A robot hand needs a soft, grippy face on its palm, so that a can pressed there by the fingers neither slips nor rattles. It lies on a flat plastic plate about 93 mm wide that reaches from the heel (z = 0) to the knuckles (z about 100); the plate has 4 mm holes at x/z −38/16, −38/66, −22/82, −20/42, −12/14, 16/88, 40/82, 22/60 and 22/12.5 mm, and two screw bosses, 10.4 mm across and 1.5 mm high, at 2.5/3.2 and 33/3.2. The thumb swings in from the side, beyond a line from 21.5/47.8 to 9/25.5, and may brush the edge. The arm can press the palm on things with 30 N; indoors, five a year.

Grip comes from a skin that sinks in, so I take a very soft silicone, Shore 00-30, with a modulus of about 0.07 MPa, 3 mm thick. With 30 N on a flat face of 40 × 40 mm the pressure is 0.019 MPa. But silicone keeps its volume, and between the plate and such a face it can only escape sideways: the shape factor is 40 × 40 / (4 × 40 × 3) = 3.3, which raises the modulus to about 0.07 × (1 + 2 × 3.3²) = 1.6 MPa. If the face doesn't slide on it, the pad gives by only about 3 × 0.019 / 1.6 = 0.04 mm, far from bottoming. So a broad flat face is held by friction and hardly sinks in; a can's curve or an edge, beside which the silicone has room to rise, sinks in deeper.

Something so limp can't be placed by its edge. Nine studs on its back, tapering from 3.7 to 2.7 mm and 1 mm long, drop into the plate's holes and pull the outline true while the adhesive sets. The front edge is rounded by 2 mm, except along the lower side of the thumb's notch and about the two screw bosses, where it is cut square. Round cut-outs fit closely about the two screw bosses.

It is cast cold, face down, in a printed tray under a flat lid with pits for the studs. For five pads a year a steel mould would never pay, and the flat back with its short studs comes out of such a tray easily.

The model, in CadQuery:

```python
"""Palm pad."""

import cadquery as cq

PAD_T = 3
BIG_SCREWS = [(2.5, 3.2), (33, 3.2)]
BOSS_D = 10.4
NOTCH = [(21.5, 47.8), (9, 25.5)]
PAD_TOP = [(-46.8, 16), (-46.8, 41), (-46, 62), (-44.3, 77), (-41.5, 85.3), (-35.8, 88.5), (-24, 90.2), (-10, 93.2), (3, 97.4),
           (13.5, 99.7), (29, 97.3), (40.7, 93.2), (47.4, 87), (49.4, 78), (48, 66)]
PAD_STUDS = [(-38, 16), (-38, 66), (-22, 82), (-20, 42), (-12, 14), (16, 88), (40, 82), (22, 60), (22, 12.5)]
STUD = (3.7, 2.7, 1)
PAD_FOOT, PAD_POINT = 5.3, (39.5, 7.2)
Z = cq.Vector(0, 0, 1)


def round_tip(curve, end, radius):
    """Rounds the corner between a curve and the line from its tip to end: the trimmed curve, the arc's middle and its end."""
    tip = curve.endPoint()
    inward = (cq.Vector(*end) - tip).normalized().cross(Z)
    low, high = curve.paramAt(0.9), curve.paramAt(1)
    for _ in range(60):
        u = (low + high) / 2
        start = curve.positionAt(u, mode="parameter")
        center = start + curve.tangentAt(u, mode="parameter").cross(Z) * radius
        if (center - tip).dot(inward) > radius:
            low = u
        else:
            high = u
    stop = center - inward * radius
    middle = center + ((start - center) + (stop - center)).normalized() * radius
    return curve.trim(curve.paramAt(0), u), (middle.x, middle.y), (stop.x, stop.y)


left, corner = PAD_TOP[0][0], PAD_TOP[0][1] - PAD_FOOT
top = cq.Workplane("XY").spline(PAD_TOP, tangents=[(0, 1), (-0.2, -1)]).val()
top, arc_middle, arc_end = round_tip(top, NOTCH[0], 3)

outline = (
    cq.Workplane("XY")
    .add(top)
    .toPending()
    .threePointArc(arc_middle, arc_end)
    .lineTo(*NOTCH[0])
    .lineTo(*NOTCH[1])
    .lineTo(PAD_POINT[0] + 6, NOTCH[1][1])
    .lineTo(PAD_POINT[0] + 6, PAD_FOOT)
    .lineTo(left + corner, PAD_FOOT)
    .radiusArc(PAD_TOP[0], corner)
    .wire()
    .val()
)

pad = cq.Workplane("XZ").placeSketch(cq.Sketch().face(outline)).extrude(PAD_T)
pad = pad.edges(cq.selectors.NearestToPointSelector((NOTCH[0][0], -PAD_T / 2, NOTCH[0][1]))).fillet(8)
pad = pad.faces("<Y").edges().fillet(2)

# the notch's lower edge is cut square
pad = pad.cut(
    cq.Workplane("XZ")
    .polyline([NOTCH[1], PAD_POINT, (PAD_POINT[0] - 2, 0), (50, 0), (50, 30), (NOTCH[1][0] + 4, 30)])
    .close()
    .extrude(PAD_T)
)

pad = pad.cut(cq.Workplane("XZ").pushPoints(BIG_SCREWS).circle(BOSS_D / 2).extrude(PAD_T))

for x, z in PAD_STUDS:
    pad = pad.union(
        cq.Workplane(
            obj=cq.Solid.makeCone(STUD[0] / 2, STUD[1] / 2, STUD[2], cq.Vector(x, 0, z), cq.Vector(0, 1, 0))
        )
    )

result = pad
```
